Where a servo's lead leaves its plastic case, the cores need protection from the wall's edge and the gap needs closing against dust. Heights are above the case's base.

- Lead: three cores side by side, each Ø1.4, centred at 3.5. It is threaded and soldered before the case is closed.
- Wall: 1.15 mm thick, with a notch that is open at the top: 7.0 wide at 5.8, sides leaning in by 4°, floor at 2.1. The other half of the case comes down flat on it at 5.8.
- Free room: 3 mm inside the wall. Outside, no more than 3 mm, because the case tilts through a tight opening, lead end first.
- Must stay in place with no fastener or glue.
- Greasy inside, -10 to 50 °C.
- 30,000 a year.

The notch is open at the top, so the part can drop in with the lead already through it, and closing the case traps it. Its neck follows the notch but is 0.2 mm larger all round. Closing squeezes its section by about 15%, which presses the rubber onto the cores and shuts the gap.

Inside the wall a flange 1.0 mm thick overlaps the notch by 0.6 mm. Outside, a sleeve 8.6 mm wide is broader than the 7.0 mm notch. Between them they hold the wall, so the part can't slip either way. The sleeve runs 2.5 mm along the lead, within the 3 mm allowed, and keeps the bend off the wall's edge.

The way for the lead is one flat slot, 4.2 x 1.4 mm, which a single blade in the mould can form. NBR is chosen because grease from the gears doesn't swell it much.

The model, in CadQuery:

```python
"""Grommet. Closing the case squeezes its neck by 15% onto the lead; y = 0 is the inner face of the wall"""

import math

import cadquery as cq

LOWER_WALL = 1.2
LOWER_SEAM = 5.8
SEAM_STEP = 0.05
CORE_D, LEAD_Z = 1.4, 3.5  # the lead leaves this low so that the case tilts into the chassis opening, lead first
NECK_W, NOTCH_DRAFT, NECK_SQUEEZE = 7.0, 4.0, 0.2
FLANGE_MARGIN, FLANGE_T = 0.6, 1.0
SLEEVE_W, SLEEVE_H, SLEEVE_R, SLEEVE_L, SLEEVE_TAPER = 8.6, 2.8, 0.6, 2.5, 3.0


def notch_profile(grow=0.0):
    """The grommet's neck, and the notch of the bottom cover that holds it, seen along the lead."""
    foot = LEAD_Z - SLEEVE_H / 2 - grow
    top = LOWER_SEAM + grow
    half_top = NECK_W / 2 + grow
    half_foot = half_top - (top - foot) * math.tan(math.radians(NOTCH_DRAFT))
    return (
        cq.Workplane("XZ")
        .polyline([(-half_foot, foot), (half_foot, foot), (half_top, top), (-half_top, top)])
        .close()
    )


def lead_way(y0, y1):
    return cq.Workplane("ZX", origin=(0, y0, LEAD_Z)).slot2D(3 * CORE_D, CORE_D, 90).extrude(y1 - y0)


wall = LOWER_WALL - SEAM_STEP
neck = notch_profile(NECK_SQUEEZE).extrude(-wall)
flange = notch_profile(FLANGE_MARGIN).extrude(FLANGE_T)
sleeve = (
    cq.Workplane("ZX", origin=(0, wall, LEAD_Z))
    .placeSketch(cq.Sketch().rect(SLEEVE_H, SLEEVE_W).vertices().fillet(SLEEVE_R))
    .extrude(SLEEVE_L, taper=SLEEVE_TAPER)
)

result = neck.union(flange).union(sleeve).cut(lead_way(-FLANGE_T, wall + SLEEVE_L))
```
